Design the lever that locks a plug-in relay in its socket and lifts it out by hand. It turns 16° on a 2.2 mm pin, in a room 3.3 mm wide. From the pin's centre, the relay begins 4.2 mm to the right, is 29 mm long and 12.7 mm wide, and has its underside 6.8 mm below and its top 8.9 mm above. Shut, the lever must hold the relay's top edge; open, it must leave the relay's path free and have raised it by at least 2.5 mm, for a pull of up to 30 N. A fixed ridge 14.6 mm from the pin, between 46° and 55° below the horizontal on the relay's side, is there to hold both positions. The part also carries a 6 mm wide snap-in label, stays within the socket's 14 mm width, and works from -40 to 60 °C beside mains parts. The yearly need is 300,000.

One pull has to unlock and lift, so the lever is a crank: a head above the relay, a stem past the pin and a toe underneath. At 16° the toe's tip stands 2.8 mm above the relay's seat. The head's edge covers the relay by 1.5 mm when shut and moves back 2.7 mm to clear it.

A 30 N pull at the head's top, 15.4 mm above the pin, puts 30 x 15.4 / 15.7 = 29 N on the toe's tip. At the elbow that acts 13.8 mm out on a section 3.0 x 2.87 mm: 29 x 13.8 / 4.12 = 97 MPa. The corner has a 1 mm radius, but glass-filled PA6 is too weak here: damp and at 60 °C it breaks at about 75 MPa in tension, 22 MPa short. So the lever is moulded in polyarylamide with 50% glass, in a V0 grade, which keeps about 150 MPa there.

A thin finger below the toe ends in a 0.6 mm radius nose, which rides about 0.45 mm over the ridge. A slot frees the finger from the toe so that it can flex. Polyarylamide is stiffer and stretches less than PA6, so the finger is only 0.5 mm thick: over its 7.3 mm it strains 1.5 x 0.5 x 0.45 / 7.3² = 0.6%, against about 1.5% at break. At 0.8 mm it would strain 1.0%.

The head is 13.6 mm wide, for a thumb, with a channel for the label. The part is symmetrical about its middle plane, where the mould parts.

The model is in CadQuery.

```python
"""Lever, in polyarylamide with 50% glass, V0."""

import cadquery as cq

DRAFT = 0.5
PLAY = 0.1
PIVOT_D = 2.2
HUB_D = 5.4
LEVER_T = 3
ELBOW_R = 1
CRANK = [(0.5, -8.75), (2.5, -1), (2, 2), (3.1, 8.5), (3.1, 10.2), (-3.2, 10), (-1.6, 7), (-2.5, 0), (-3.2, -8), (-2.2, -12.5), (-1.4, -13.5), (7.2, -12.7), (7.3, -12.2),
         (0, -12.85), (0, -11.8), (7.3, -11.1), (9.5, -10.3), (11.3, -10.3), (15.1, -11.5), (15.7, -8.7), (4.5, -8.05), (1.9, -8.75)]  # elbow, stem, detent finger and toe
DETENT, DETENT_R = (7.3, -12.5), 0.6  # the finger's nose rides 0.45 over a hump in the housing, and holds the lever open and shut
HEAD_AT, HEAD_W = cq.Location((5.7, 9, 0), (0, 0, 2)), 13.6  # its edge stands 2.7 further out when open, so that the relay passes it
HEAD = [(0, 0), (0.2, 6.4), (-1.1, 6.4), (-1.1, 5.5), (-2.8, 5.4), (-2.8, 3.4), (-2.4, 2.3), (-8.9, 2.3), (-8.7, 3.5), (-10, 5), (-11.7, 4.6),
        (-12.2, -0.7), (-11.3, -0.7), (-10.6, 0), (-4.2, 0.55)]
HEAD_BEADS, BEAD_D = [(-4.9, 2.3), (-6.6, 2.3)], 0.7


head_profile = cq.Sketch().polygon(HEAD + HEAD[:1]).vertices().fillet(0.3).reset()
head = cq.Workplane(cq.Plane(HEAD_AT)).placeSketch(head_profile).extrude(HEAD_W / 2, taper=DRAFT)
beads = cq.Workplane(cq.Plane(HEAD_AT)).pushPoints(HEAD_BEADS).circle(BEAD_D / 2).extrude(HEAD_W / 2, taper=DRAFT)
head = head.union(beads)

side = cq.Workplane("XY", origin=(0, 0, -LEVER_T / 2))
crank = (
    side.polyline(CRANK).close().extrude(LEVER_T)
    .edges(cq.selectors.NearestToPointSelector((*CRANK[0], 0))).fillet(ELBOW_R)
    .union(side.moveTo(*DETENT).circle(DETENT_R).extrude(LEVER_T))
    .union(side.circle(HUB_D / 2).extrude(LEVER_T))
    .cut(side.circle(PIVOT_D / 2 + PLAY).extrude(LEVER_T))
)

result = crank.union(head).union(head.mirror("XY"))
```
